- Small bevel gear on the spindle of a hand drill. Datum: the point where spindle and wheel axes cross at 90°; distances run forward along the spindle.
- Meshes with a 46-tooth straight bevel wheel: module 1.75 at the outer ends, 20° pressure angle, 8 mm face, outer cone distance 42.3 mm, flanks cut as 7.5 mm arcs, teeth 1.5 mm above the pitch line.
- Spindle: 9.96 mm, driven through a 4 mm cross pin, 20 mm long, at 46.5 mm.
- The frame's inner nose face at 52 mm stops the spindle when the drill is pulled back; end play 0.2 mm.
- The frame's window runs from 24 to 52 mm, with side walls 16.5 mm from the axis at the teeth.
- Jammed torque 2.8 N·m, tooth force 233 N.
- Chips and dust, some oil; 400 a year.

With 46 teeth and a cone distance of 42.3 mm, the mating wheel calls for 15 teeth here. That makes the gear 29 mm across, about 2 mm clear of the window's walls.

I have it investment cast in C45 with its teeth, because cutting tapered teeth on so small a gear takes long at 400 a year. The flanks are 7.5 mm arcs at the outer end, to match the wheel's, and 0.4 mm of backlash leaves room for casting scatter. The roots are rounded 0.6 mm. At the inner ends, about 3.7 mm of metal remains over the bore.

The hub is 17.5 mm across and ends at 51.8 mm, so its turned face is the stop for the pull back. The cross pin passes near the hub's middle, through 3.75 mm of wall on each side. Jammed, the pin presses there with about 200 N on 15 mm², or 13 MPa.

The part in FreeCAD (millimetres):

```python
"""Pinion."""

from math import acos, asin, cos, hypot, pi, radians, sin
import FreeCAD as App
import Part
from FreeCAD import Vector

NOSE_BACK = -52
SPINDLE_PLAY = 0.2
EDGE = 0.5  # rounding of turned edges
MODULE, WHEEL_TEETH, PINION_TEETH, PRESSURE_ANGLE = 1.75, 46, 15, 20
ADDENDUM, BACKLASH, FACE_WIDTH = 0.85 * MODULE, 0.4, 8
FLANK_RADIUS = 7.5
PINION_ROOT = (2.2, 0.6)
RATIO = WHEEL_TEETH / PINION_TEETH
CONE_DISTANCE = MODULE / 2 * hypot(WHEEL_TEETH, PINION_TEETH)
TOE = 1 - FACE_WIDTH / CONE_DISTANCE
JOURNAL_D = 10
PINION_HUB_D = 17.5
PIN_D = 4
PIN_AT = -46.5
AXIS = Vector(0, 0, 1)


def heel(teeth, height):
    """(radius, z) on a gear's back cone, so high above the pitch line; the apex is the origin."""
    cone = acos((WHEEL_TEETH + PINION_TEETH - teeth) * MODULE / 2 / CONE_DISTANCE)
    return Vector(CONE_DISTANCE * sin(cone) + height * cos(cone), CONE_DISTANCE * cos(cone) - height * sin(cone), 0)


def tooth_gap(teeth, dedendum, rounding):
    """One gap, narrowing toward the apex and running out at both ends."""
    pitch = heel(teeth, 0)
    ray = Vector(pitch.x, 0, pitch.y)
    rotation = App.Rotation(Vector(0, -1, 0), Vector(0, 0, 0), ray, "ZXY")
    sections = []
    for share in (TOE - 0.06, 1.03):
        radius = share * CONE_DISTANCE * pitch.x / pitch.y
        half = (pi * MODULE * share + BACKLASH) / 4 / radius
        flank, lean = share * FLANK_RADIUS, radians(PRESSURE_ANGLE) + half
        across, up = radius * sin(half) + flank * cos(lean), radius * (cos(half) - 1) - flank * sin(lean)
        bottom, top = -share * dedendum, 1.15 * share * ADDENDUM

        # the root fillet touches the bottom and the flank
        fillet = share * rounding
        low = asin((bottom + fillet - up) / (flank + fillet))
        high = asin((top - up) / flank)
        middle = (low + high) / 2
        turn = (pi / 2 + low) / 2
        x = across - (flank + fillet) * cos(low)
        right = [
            Vector(x, bottom, 0),
            Vector(x + fillet * cos(turn), bottom + fillet - fillet * sin(turn), 0),
            Vector(across - flank * cos(low), up + flank * sin(low), 0),
            Vector(across - flank * cos(middle), up + flank * sin(middle), 0),
            Vector(across - flank * cos(high), top, 0),
        ]
        left = [Vector(-p.x, p.y, 0) for p in right]
        section = Part.Wire([
            Part.LineSegment(left[0], right[0]).toShape(),
            Part.Arc(right[0], right[1], right[2]).toShape(),
            Part.Arc(right[2], right[3], right[4]).toShape(),
            Part.LineSegment(right[4], left[4]).toShape(),
            Part.Arc(left[4], left[3], left[2]).toShape(),
            Part.Arc(left[2], left[1], left[0]).toShape(),
        ])
        section.Placement = App.Placement(ray * share, rotation)
        sections.append(section)
    return Part.makeLoft(sections, True)


def pinion_blank():
    tip, hub = heel(PINION_TEETH, ADDENDUM), PINION_HUB_D / 2
    toe, foot, end = tip * TOE, tip.y + (tip.x - hub) / RATIO, -NOSE_BACK - SPINDLE_PLAY
    outline = [
        (JOURNAL_D / 2, toe.y), (toe.x, toe.y), (tip.x, tip.y),
        (hub, foot), (hub, end), (JOURNAL_D / 2, end),
    ]
    profile = Part.makePolygon([Vector(r, 0, z) for r, z in outline + outline[:1]])
    blank = Part.Face(profile).revolve(Vector(0, 0, 0), AXIS, 360)
    for height, rounding in ((foot, 1), (end, EDGE)):
        rim = [
            e for e in blank.Edges
            if isinstance(e.Curve, Part.Circle)
            and abs(e.Curve.Radius - hub) < 1e-4
            and abs(e.Curve.Center.z - height) < 1e-4
        ]
        blank = blank.makeFillet(rounding, rim)
    # turn the seam into a tooth gap, so that every tooth tip is one face
    return blank.rotated(Vector(0, 0, 0), AXIS, 3.5 * 360 / PINION_TEETH)


def toothed_pinion(blank):
    gap = tooth_gap(PINION_TEETH, *PINION_ROOT)
    for i in range(PINION_TEETH):
        blank = blank.cut(gap.rotated(Vector(0, 0, 0), AXIS, (i + 0.5) * 360 / PINION_TEETH))
    return blank


pin_hole = Part.makeCylinder(PIN_D / 2, 2 * PINION_HUB_D, Vector(-PINION_HUB_D, 0, -PIN_AT), Vector(1, 0, 0))

result = toothed_pinion(pinion_blank()).cut(pin_hole)
Part.show(result)
```
